Please design the load-bearing skin of a stacker's fork; a separate 180 mm nose continues it from 1,000 mm beyond the heel. Measure from the fork's centre line, its heel and the floor.

Lowered, the fork's top must lie at 88 mm. A fixed leg lies beneath it, up to 81 mm high. It reaches 50 mm to either side over the first 640 mm from the heel and, with its fittings, 73 mm beyond that. The pallet's opening runs from 117 mm on one side to 110 mm on the other.

Two upright steel spines, each 20 mm thick with outer faces 80 mm off centre, support the fork from below as far as 640 mm from the heel. Over the first 70 mm they come up flush with its top. Half of a 1,500 kg pallet, 7.4 kN, rests on it evenly from 30 to 1,180 mm. Dry halls, scraping pallets. Two per truck, 600 a year.

Only 7 mm separates the leg from the fork's top, so a solid fork is out. A channel folded from 5 mm S235 sheet straddles the leg and leaves 2 mm of air over it.

It is 180 mm wide, which leaves 20 mm or more to the pallet's blocks, and its flanks are 60 mm deep. Their inner faces lie 85 mm off centre, 12 mm from the leg's fittings. The inside bend of 5 mm ends just where the spines begin.

Past the spines the channel carries alone: 3.5 kN x 270 mm = 0.94 kNm, and 0.94 kNm / 9,700 mm³ = 97 MPa.

At the heel both sides are cut away for 70 mm, leaving a tongue about 120 mm wide between the flush spines, with 0.2 mm for the welds. A 12 mm hole passes through both flanks 810 mm from the heel. Laser and press brake make it without special tools.

CAD program (CadQuery, mm):

```python
"""Fork, with its heel on y = 0 and its top on z = 0, which lies 88 above the floor when lowered."""

import cadquery as cq

FORK_L = 1180
FORK_W = 180
FORK_H = 60
FORK_T = 5
FORK_NOSE = 180
FORK_HOLE = 12
FORK_HOLE_AT = (810, 34)
SPINE_T = 20
HEEL_L = 70
WELD_GAP = 0.2
SPINE_X = FORK_W / 2 - 2 * FORK_T
SIDES = (-1, 1)


def rounded_bar(width, height, r):
    """A bar as long as the sheet, standing on the fork's lower edge, with its top edges rounded."""
    return (
        cq.Workplane("XY", origin=(0, 0, -FORK_H))
        .box(width, FORK_L - FORK_NOSE, height, centered=(True, False, False))
        .edges("|Y and >Z")
        .fillet(r)
    )


half, tongue = FORK_W / 2, SPINE_X - SPINE_T - WELD_GAP

fork = rounded_bar(FORK_W, FORK_H, 2 * FORK_T).cut(
    rounded_bar(FORK_W - 2 * FORK_T, FORK_H - FORK_T, FORK_T)
)

# the heels of the two spines stand flush in these
heels = (
    cq.Workplane("XY")
    .pushPoints([(side * (tongue + half) / 2, (HEEL_L + WELD_GAP) / 2) for side in SIDES])
    .rect(half - tongue, HEEL_L + WELD_GAP)
    .extrude(-FORK_H)
)

cross_hole = (
    cq.Workplane("YZ", origin=(0, FORK_HOLE_AT[0], -FORK_HOLE_AT[1]))
    .circle(FORK_HOLE / 2)
    .extrude(FORK_W, both=True)
)

result = fork.cut(heels).cut(cross_hole)
```
